Please design the shock layer under the heel of a walking robot's foot. It is glued to the flat underside of an aluminium foot plate. Measured from the ankle axis, the plate runs from 92 mm behind to 126 mm ahead. It is 124 mm wide, and its rear corners have a 22 mm radius. A rubber tread of your outline will be glued underneath.

The heel lands with up to 700 N at each step, indoors on carpet. A force sensor above the plate should be spared the knock, so we want about 1 mm of give at that load. Much more would let the robot rock while it stands. Leave the middle of the foot free, from 40 mm behind the ankle forward. Six are needed a year.

Give under load sets the stiffness, and the outline follows the plate. The cushion covers the full 124 mm width and the rear 50 mm, with the plate's 22 mm corners, so nothing sticks out beyond the plate. That makes about 5,990 mm².

I choose microcellular polyurethane foam of about 0.6 MPa stiffness. At 700 N the pressure is 0.12 MPa, which squeezes it by a fifth. A 5 mm layer then gives 1.0 mm, as asked. Twice the thickness would give 2 mm and a less steady stance.

The shape is flat with no holes, so it is laser cut from sheet. Six a year doesn't pay for a cutting die, and both feet take the same piece because it is symmetrical.

The part in FreeCAD (millimetres):

```python
"""Heel cushion: the foam layer under the heel that takes the landing shock.

x runs forward from the ankle axis; z = 0 is the middle of the layer's thickness.
"""

import FreeCAD as App
import Part
from FreeCAD import Vector

FOOT = dict(heel=-92, half=62, cushion=5, heel_r=22, heel_pad=-42)

t = FOOT["cushion"]

pad = Part.makeBox(
    FOOT["heel_pad"] - FOOT["heel"],
    2 * FOOT["half"],
    t,
    Vector(FOOT["heel"], -FOOT["half"], -t / 2),
)

# upright edges at the back of the heel
heel_edges = [
    e for e in pad.Edges
    if abs(e.CenterOfMass.x - FOOT["heel"]) < 1e-4 and abs(e.CenterOfMass.z) < 1e-4
]
pad = pad.makeFillet(FOOT["heel_r"], heel_edges)

result = pad
Part.show(result)
```
